The carrier under a heavy turntable is a welded box. This part is one half of its bottom, and meets the opposite half along y = 0.

Datum: the table's axis, x forward, y outward. Standing on the part:
- a drum, radius 1,090 to 1,128 mm
- a rear wall, outer face x −1,228, out to y 1,073
- a side plate, outer face y 1,215, and an arm plate, inner face y 790, both ending at x 1,150
- a rear web from drum to rear wall, inner face y 790
- cross webs from the side plate inward: one near the hinge, rear face x −1,010, and two with middle planes at x ±710.

Requirements:
- Carry 300 kN of pull along x past the table's axis.
- Let a drive unit drop out: its lower end, 240 mm across, comes down at x −840, y 0, and its flange, 390 mm across, at x −690, y 0.
- Clear a fixed hinge plate at y 1,100 to 1,138, behind x −1,030.
- Give a welder's hand access to the closed corner near x −850, y 1,020.
- Four a year.

This is the tension side of the box, so it is flat S355 plate, 38.1 mm thick, cut in one pass with all its openings.

The central opening has a radius of 975 mm. The drive's lower end reaches 840 + 120 = 960 mm from the axis, which leaves 15 mm. Its flange reaches only 690 + 195 = 885 mm. Beside the opening the plate is narrowest at x = 0, where 250 mm remain: 300,000 / (250 × 38.1) = 31 MPa.

The edge stands 10 mm outside the walls, and 22 mm outside the drum, as a land for fillet welds. Ahead of the drum the plate continues only under the arm, since nothing else stands there.

A notch at the rear corner, from x −1,020 and y 1,083, passes the hinge plate with about 17 mm at its side. Its inner corner has a radius of 10 mm. A 160 mm hole at x −850, y 1,020 lets a hand in to weld the ribs.

The model, in OpenSCAD:

```openscad
// Floor half.

$fn = 720;

PLATE_1_1_2 = 38.1;
DECK_BAY_Y = 790;
FLOOR_T = PLATE_1_1_2;
FLOOR_R = 1150;
FLOOR_HOLE_R = 975;
FLOOR_LAND = 10;
FLOOR_NOTCH = [-1020, 1083];  // the notch clears the hinge cheek
FLOOR_NOTCH_R = 10;
HAND_HOLE_D = 160;  // for welding the ribs to the floor
HAND_HOLE_AT = [-850, 1020];
SIDE_Y1 = 1215;
REAR_WALL_X = -1228;
ARM_HEEL_X = 1150;

x0 = REAR_WALL_X - FLOOR_LAND;
y0 = DECK_BAY_Y - FLOOR_LAND;
y1 = SIDE_Y1 + FLOOR_LAND;

module half_disc() {
    intersection() {
        circle(FLOOR_R);
        translate([-2 * FLOOR_R, 0])
            square([4 * FLOOR_R, 2 * FLOOR_R]);
    }
}

module land() {
    notch_centre = FLOOR_NOTCH + [-FLOOR_NOTCH_R, FLOOR_NOTCH_R];
    polygon(concat(
        [[x0, 0], [0, 0], [0, y0], [ARM_HEEL_X, y0], [ARM_HEEL_X, y1], [FLOOR_NOTCH[0], y1]],
        [for (i = [0:24]) let (a = -90 * i / 24)
            notch_centre + FLOOR_NOTCH_R * [cos(a), sin(a)]],
        [[x0, FLOOR_NOTCH[1]]]
    ));
}

linear_extrude(height = FLOOR_T, center = true)
    difference() {
        union() {
            half_disc();
            land();
        }
        circle(FLOOR_HOLE_R);
        translate(HAND_HOLE_AT)
            circle(d = HAND_HOLE_D);
    }
```
